Robot tracks stand on long welded boxes, and each box needs cross ribs inside. The ribs hold up the floor of a trough and set its height while the box is welded together.

Datum: middle of the box, on top of its 20 mm sole.
- The floor's underside must lie 400 mm above the sole.
- The side webs' inner faces are 270 mm either side of the middle. They are put on after the ribs are tacked, and must slide past them.
- The same rib has to serve straight and curved boxes; ribs stand about 860 mm apart.
- Load: a fitter on the floor, 1.5 kN.
- All neighbours are mild steel; the box is painted after welding.
- 24 a year, all alike.

What matters here is the height, because 24 ribs level the trough floors. A laser-cut plate gives 400 mm from edge to edge without any machining, in the same S235 as the box.

The rib is 539 mm wide, which leaves 0.5 mm to each web so that the webs slide past. It is welded to sole and floor. Being flat and square, it suits the straight and the curved boxes alike.

A fitter's weight is nothing for an 8 mm edge 539 mm long; the thickness is there to give the fillet welds something to hold and to keep the plate flat. A 220 mm hole in the middle takes out 2.4 kg, and leaves 90 mm of plate above and below it.

The model, in build123d:

```python
"""Bulkhead, drawn lying flat: x across the box from its middle, y up from the underside of the 20 mm sole, so that the brief's datum is at y = 20."""

from build123d import *

BED_HALF = 285
BED_PLATE = 20
BED_WEB = 15
BED_SKIN = 8
TROUGH_UP = 420
UP = (Align.CENTER, Align.CENTER, Align.MIN)
CUT = Mode.SUBTRACT


def disc(d, z0, z1, at=Pos(), mode=Mode.ADD):
    with Locations(at * Pos(0, 0, z0)):
        Cylinder(d / 2, z1 - z0, align=UP, mode=mode)


def block(x0, x1, y0, y1, z0, z1, at=Pos(), mode=Mode.ADD):
    with Locations(at * Pos(x0, y0, z0)):
        Box(x1 - x0, y1 - y0, z1 - z0, align=Align.MIN, mode=mode)


with BuildPart() as part:
    block(BED_WEB - BED_HALF + 0.5, BED_HALF - BED_WEB - 0.5, BED_PLATE, TROUGH_UP, 0, BED_SKIN)
    disc(220, 0, BED_SKIN, Pos(0, 220), CUT)

result = part.part
```
